The last joint of a robot arm needs a cover for its electronics that also carries a small air valve on top. The origin is on the joint's axis, level with the highest point of the seam, which lies at +x.

- Rim: egg-shaped, radius 76 mm at +x and 63 mm at the back. Its plane falls 10° toward the back.
- Four M3 screws at (55.7, ±34.8) and (-36.4, ±43.4) mm. A foam gasket needs a fitted gap of 1 mm.
- Plugs and wires inside reach 41 mm up.
- The valve, 240 g, stands on four M3 standoffs at (±15, ±15) mm. They screw into a steel plate, 80 mm across and 3 mm thick, under the top.
- A 6 mm air tube passes the centre in a grommet for a 9 mm hole, and a lead passes (0, -33) in one for a 6 mm hole. Both grommets suit a 3 mm wall.
- Dust outside, people close by.
- 200 a year, besides the same cover without a valve for another joint.

Wires at 41 mm, a 3 mm plate and a 3 mm wall add up to 47, so the cap rises 48 mm above the seam's highest point. At the back its skirt runs about 24 mm further down to follow the sloping rim.

It is moulded in ABS with an even 3 mm wall. The skirt has 1.5° of draft at +x but only 0.9° at the back, where it is longer, and the columns and wells have 0.6°, so the mould is polished along the draw. The screws need deep wells, which a thermoformed shell couldn't have. Since another joint uses the plain cover, one mould serves both, and pins add this version's holes.

Each screw sits in a column tied to the wall, with 12 mm of plastic under its head. There column and wall make up to 7 mm of solid plastic, so the skirt may show slight sink marks. Below the column a 6.5 mm collar reaches 1 mm past the rim and stands on the housing, so the screws can't crush the gasket.

The top has four 3.4 mm holes for the standoffs, and 9 and 6 mm holes for the grommets. The steel plate spreads the valve's weight, so the top needs no ribs.

The model, in CadQuery:

```python
"""Valve cap."""

import math
import cadquery as cq

FULLNESS = 0.035
BLUNT = 2
CAP_WALL, CAP_DRAFT, CAP_ANGLES, CAP_INSET = 3, 1.5, (32, -32, 130, -130), 8.5
GASKET_GAP = 1
CAP_STOP_D = 6.5  # the collars on which a cap stands
R, EGG = 63, 76
CAP_H, CAP_EDGE, SLANT, GRIP = 48, 7, 10, 12
VALVE_LEGS = [(a * 15, b * 15) for a in (-1, 1) for b in (-1, 1)]
CLEAR = 3.4
CAP_HEAD = 5.5  # ISO 4762: head


def polar(r, angle):
    return r * math.cos(math.radians(angle)), r * math.sin(math.radians(angle))


def spaced(n, start=0):
    return [start + 360 * k / n for k in range(n)]


def egg_radius(angle):
    """The outline of a cap: round, drawn out toward +x."""
    a = math.radians(angle)
    drawn = 1 - abs(math.sin(a)) ** BLUNT if math.cos(a) > 0 else 0
    return R + (EGG - R) * drawn + FULLNESS * R * math.sin(2 * a) ** 2


def egg(z, inset=0.0, slant=0.0):
    """A section at z. With slant it turns about its tip, so that its round end rises."""
    a = math.radians(slant)
    points = [polar(egg_radius(b) - inset, b) for b in spaced(24, 180)]
    plane = cq.Plane(
        origin=(0, 0, z + EGG * math.tan(a)),
        xDir=(math.cos(a), 0, -math.sin(a)),
        normal=(math.sin(a), 0, math.cos(a)),
    )
    return (
        cq.Workplane(plane)
        .spline([(x / math.cos(a), y) for x, y in points], periodic=True, parameters=list(range(25)), makeWire=True)
        .val()
    )


def cap_screws():
    return [polar(egg_radius(a) - CAP_INSET, a) for a in CAP_ANGLES]


def seam_drop(x):
    """How much further the cap's skirt reaches at x than at its tip."""
    return (EGG - x) * math.tan(math.radians(SLANT))


def cap_body(inset=0.0):
    """The cap's outside, or with inset the room in it. Its rim meets z = 0 at +x and slopes down toward the back."""
    high, edge, lean = CAP_H - inset, CAP_EDGE - inset, math.tan(math.radians(CAP_DRAFT))
    rows = [(high - edge + rise, edge - out) for out, rise in (polar(edge, a) for a in (0, 22.5, 45, 67.5, 90))]
    sections = [egg(0, inset, slant=-SLANT)] + [egg(z, inset + z * lean + rounding) for z, rounding in rows]
    skirt = cq.Solid.makeLoft(sections[:2], True)
    crown = cq.Solid.makeLoft(sections[1:])
    return cq.Workplane(obj=skirt).union(cq.Workplane(obj=crown))


def cap_seats():
    return [(x, y, GRIP - seam_drop(x)) for x, y in cap_screws()]


def together(solids):
    return cq.Workplane(obj=cq.Compound.makeCompound(solids))


def cap_wells():
    """The drafted wells of the screws' heads."""
    r = CAP_HEAD / 2 + 0.4
    wells = []
    for x, y, z in cap_seats():
        deep = CAP_H + 4 - z
        wells.append(cq.Solid.makeCone(r, r + deep / 100, deep, cq.Vector(x, y, z)))
    return together(wells)


def cap_holes():
    r, deep = CLEAR / 2, GRIP + GASKET_GAP + 1
    return together([cq.Solid.makeCone(r + deep / 100, r, deep, cq.Vector(x, y, z - deep)) for x, y, z in cap_seats()])


def cap_bosses():
    """Columns round the wells, each tied to the wall."""
    columns = [cq.Solid.makeCone(5.9, 6.9, 100, cq.Vector(x, y, -seam_drop(x) - 2)) for x, y in cap_screws()]
    return together(columns).intersect(cap_body(CAP_WALL / 2))


def cap_stops():
    """Drafted collars under the columns. They pass the gasket and stand on the housing, and so set its squeeze"""
    r, deep = CAP_STOP_D / 2, GASKET_GAP + 1
    collars = [
        cq.Solid.makeCone(r - 0.1, r + 0.1, 2 * deep, cq.Vector(x, y, -seam_drop(x) - deep)) for x, y in cap_screws()
    ]
    above = cq.Workplane(seam_plane(GASKET_GAP)).rect(400, 400).extrude(50)
    return together(collars).intersect(above)


VALVE_CAP_HOLES = [(0, 0, 9), (0, -33, 6)]  # for the grommets of the air tube and of the coil's lead


def seam_plane(below=0.0):
    """The seam's plane, in the cap's frame."""
    a = math.radians(SLANT)
    return cq.Plane(
        origin=(0, 0, -seam_drop(0) - below),
        xDir=(math.cos(a), 0, math.sin(a)),
        normal=(-math.sin(a), 0, math.cos(a)),
    )


cap = (
    cap_body()
    .cut(cap_body(CAP_WALL))
    .union(cap_bosses())
    .union(cap_stops())
    .cut(cap_wells())
    .cut(cap_holes())
)

cap = cap.faces(">Z").workplane(origin=(0, 0, CAP_H)).pushPoints(VALVE_LEGS).hole(CLEAR, 2 * CAP_WALL)
for x, y, d in VALVE_CAP_HOLES:
    cap = cap.pushPoints([(x, y)]).hole(d, 2 * CAP_WALL)

result = cap
```
